A warm stainless chamber stands inside a cool cabinet, held at the front by four M5 bolts. Each bolt passes through a 20 mm wide insulating spacer. The chamber needs a rail across its top and another across its bottom to receive them.

Take the middle of the chamber's outer top surface as datum. That surface is flat to 291 mm either side, then curves down into walls at 322 mm. The bolts lie outside the walls, at 349 mm either side and 17 mm above the surface, and come from the front. The spacers press on the rail's front face. Foam insulation begins 28 mm above the surface, and 359 mm either side.

Nobody can hold a nut behind the rail once the chamber is in. Somebody tugging a jammed shelf may pull the chamber forward with 200 N, or 50 N a bolt. The surroundings are warm and may be damp. 4,000 rails a year.

The bolts sit 58 mm beyond the last flat place where the rail can be fixed, so it must work as a short cantilever. An angle does this: a foot 20 mm deep that is spot welded to the chamber, and an upright leg 26 mm high for the spacers. It stays just under the insulation, and its ends just touch the foam at the sides, which gives.

I make it of 1.5 mm 304, laser cut and folded once, so that it welds to the chamber without a rust-prone joint. At 50 N the foot alone sees 50 x 58 / (1.5 x 20² / 6) = 29 MPa. The load enters 17 mm above the foot, so it also twists the angle, whose section is 44.5 mm long when laid flat: 50 x 17 x 1.5 / (44.5 x 1.5³ / 3) = 25 MPa of shear. Together that is like a pull of about 53 MPa, a quarter of the 210 MPa at which 304 yields.

Each bolt hole is 6.4 mm for a pressed-in M5 nut, which solves the blind side. The nut must be of hardened stainless steel, as an ordinary one is too soft to press into 304. The hole lies 9 mm from the leg's upper edge, and the 718 mm length leaves 10 mm beyond it, so pressing the nut doesn't bulge the edge.

The part in CadQuery (millimetres):

```python
"""Liner rail, as it lies on the chamber's top.

X and Z start at the middle of the chamber's outer top surface; Y starts at the rail's front face and runs rearward.
"""

import cadquery as cq

HALF = 385
SHEET = 1
PLATE = 1.5
INSIDE = HALF - SHEET
FOAM = 25
FOAM_X = INSIDE - FOAM
CLINCH = {3: 4.2, 4: 5.4, 5: 6.4}
CHAMBER_H = 700
MOUNT_X = 349
MOUNT_Z = 368

z = MOUNT_Z - CHAMBER_H / 2 - SHEET

result = (
    cq.Workplane("YZ")
    .polyline([(0, z + 9), (0, 0), (20, 0), (20, PLATE), (PLATE, PLATE), (PLATE, z + 9)])
    .close()
    .extrude(FOAM_X, both=True)
    .edges(cq.selectors.NearestToPointSelector((0, 0, 0)))
    .fillet(2 * PLATE)
    .edges(cq.selectors.NearestToPointSelector((0, PLATE, PLATE)))
    .fillet(PLATE)
    .copyWorkplane(cq.Workplane("XZ"))
    .pushPoints([(-MOUNT_X, z), (MOUNT_X, z)])
    .hole(CLINCH[5], 6)
)
```
